The gap between a scroll pump's wall tips and the opposite floors depends on many parts. It is gauged on each pump, then corrected between the housing's front face and the fixed scroll's flange.

- The correction needed lies between 0.1 and 0.3 mm. The finished gap must fall within a band 0.025 mm wide.
- The flange is 234 mm across. An O-ring groove in it reaches out to 211 mm, and that ring must still touch the housing.
- Four M6 screws cross the joint at 52, 128, 232 and 308°, and a 5 mm dowel at 180°, all on a radius of 111 mm.
- Outside air presses the scroll on with about 3,300 N.
- The joint is opened once a year for service, with hand tools.
- Indoor air, 10 to 40 °C; the metal gets warmer.
- One for each pump, 4,000 a year.

Correcting the gap at assembly avoids holding every part in the chain to hundredths of a millimetre. The shim comes in 21 grades, from 0.1 to 0.3 mm in steps of 0.01 mm; the one drawn is 0.2 mm. Steps of 0.025 mm would be too coarse: the nearest grade could be 0.0125 mm off either way, which fills the whole band and leaves nothing for gauging or for the strip's thickness, which varies by about 0.01 mm. With steps of 0.01 mm the nearest grade is at most 0.005 mm off, and each shim is sorted by its measured thickness to within 0.003 mm. That leaves 0.0045 mm either way for gauging.

It is a single ring. Loose washers under the screws could be mixed up or lost at the yearly service, and would leave the flange unsupported between them. The ring spreads the air's 3,300 N over about 7,500 mm², only 0.44 N/mm². The screws press harder: at some 9,000 N each, on about 190 mm² round each hole, they make nearly 50 N/mm². Steel 304 yields at about 210 N/mm², so its thickness holds.

The bore is 212 mm, 0.5 mm outside the O-ring's groove all round. The O-ring thus seals straight from scroll to housing, and the shim need not be gas-tight. Outside, it ends flush with the 234 mm flange.

Stainless strip 304 is sold in thin gauges, with those between rolled to order, and does not rust in the joint. Laser cutting needs no tool, and one outline serves all grades. The burr is then stoned off both faces at every edge, holes included, before the shim is measured: 0.02 mm of it would take up most of the band.

The model, in build123d:

```python
"""Shim."""

from math import cos, radians, sin
from build123d import *

FLANGE_D = 234
SHIM, SHIM_BORE = 0.2, 212  # under the fixed scroll's flange; one of the grades 0.1 to 0.3, in steps of 0.01
BOLT_R, BOLT_ANGLES, DOWEL_ANGLE = 111, (52, 128, 232, 308), 180


def polar(r, angle):
    return r * cos(radians(angle)), r * sin(radians(angle))


def rod(d, z0, z1, at=(0, 0)):
    return Solid.make_cylinder(d / 2, abs(z1 - z0), Plane((*at, min(z0, z1))))


def turned(*profile):
    with BuildPart() as p:
        with BuildSketch(Plane.XZ):
            Polygon(*profile, align=None)
        revolve(axis=Axis.Z)
    return p.part


def ring(d, bore, h):
    return turned((bore / 2, 0), (d / 2, 0), (d / 2, h), (bore / 2, h))


with BuildPart() as p:
    add(ring(FLANGE_D, SHIM_BORE, SHIM))  # cut by laser, then stoned free of burr at every edge, holes included
    add([rod(6.6, 0, SHIM, polar(BOLT_R, a)) for a in BOLT_ANGLES] + [rod(5.2, 0, SHIM, polar(BOLT_R, DOWEL_ANGLE))], mode=Mode.SUBTRACT)

result = p.part
```
